A plastic link snaps onto a 3.1 mm ball at the end of a micro servo's horn, swivels on it and pushes sideways with up to 9 N, many times a second. The ball's centre stands 2.55 mm above the horn's top face; the horn there is acetal, 2.8 mm thick, with an M1.4 × 0.3 tapped hole and 1.7 mm of free space beneath. Customers snap links on and off, so it must not work loose or rust, and we need 200,000 a year.

At this volume heading wastes little metal and work-hardens it, so the stud is cold headed in 304 stainless and its thread rolled. Only the neck and the ball's underside are turned, then the ball is polished for the link.

At the horn's face 9 N × 2.55 mm is 23 N mm. The thread's core, about 1.03 mm, would see some 210 MPa if it took all of it, so a 2.2 mm foot bears on the plastic and shares the moment. The neck is 1.4 mm and blends into foot and ball with 0.4 mm radii, which leaves the link room to tilt.

The threaded shank is 3.4 mm long and passes right through the horn, so nearly every turn of acetal grips it. A flat on top of the ball, 3.75 mm above the horn, holds a 1.3 mm hexagon socket 1 mm deep; the tool never touches the running surface.

The model, in CadQuery:

```python
"""Ball stud."""

import math
import cadquery as cq

LEAD_IN = 0.15
BALL_D, BALL_UP, BALL_FLAT_UP = 3.1, 2.55, 3.75
NECK_D, FOOT_D, FOOT_H = 1.4, 2.2, 0.55
NECK_BLEND_R = (FOOT_D - NECK_D) / 2
STUD_D = 1.4
STUD_L = 3.4
STUD_KEY, STUD_KEY_DEEP = 1.3, 1  # socket for a 1.3 mm hexagon key

ball_r, neck_r = BALL_D / 2, NECK_D / 2
blend_x = neck_r + NECK_BLEND_R
blend_drop = math.sqrt((ball_r + NECK_BLEND_R) ** 2 - blend_x ** 2)
neck_top = BALL_UP - blend_drop
ball_share = ball_r / (ball_r + NECK_BLEND_R)
flat_r = math.sqrt(ball_r ** 2 - (BALL_FLAT_UP - BALL_UP) ** 2)

stud = (
    cq.Workplane("XZ")
    .moveTo(flat_r, BALL_FLAT_UP)
    .lineTo(0, BALL_FLAT_UP)
    .lineTo(0, -STUD_L)
    .lineTo(STUD_D / 2 - LEAD_IN, -STUD_L)
    .lineTo(STUD_D / 2, LEAD_IN - STUD_L)
    .lineTo(STUD_D / 2, 0)
    .lineTo(FOOT_D / 2, 0)
    .lineTo(FOOT_D / 2, FOOT_H - NECK_BLEND_R)
    .radiusArc((neck_r, FOOT_H), NECK_BLEND_R)
    .lineTo(neck_r, neck_top)
    .tangentArcPoint((blend_x * ball_share, BALL_UP - blend_drop * ball_share), relative=False)
    .threePointArc((ball_r, BALL_UP), (flat_r, BALL_FLAT_UP))
    .close()
    .revolve(360, (0, 0, 0), (0, 1, 0))
)
socket = (
    cq.Workplane("XY", origin=(0, 0, BALL_FLAT_UP))
    .polygon(6, STUD_KEY / math.cos(math.pi / 6))
    .extrude(-STUD_KEY_DEEP)
)

result = stud.cut(socket)
```
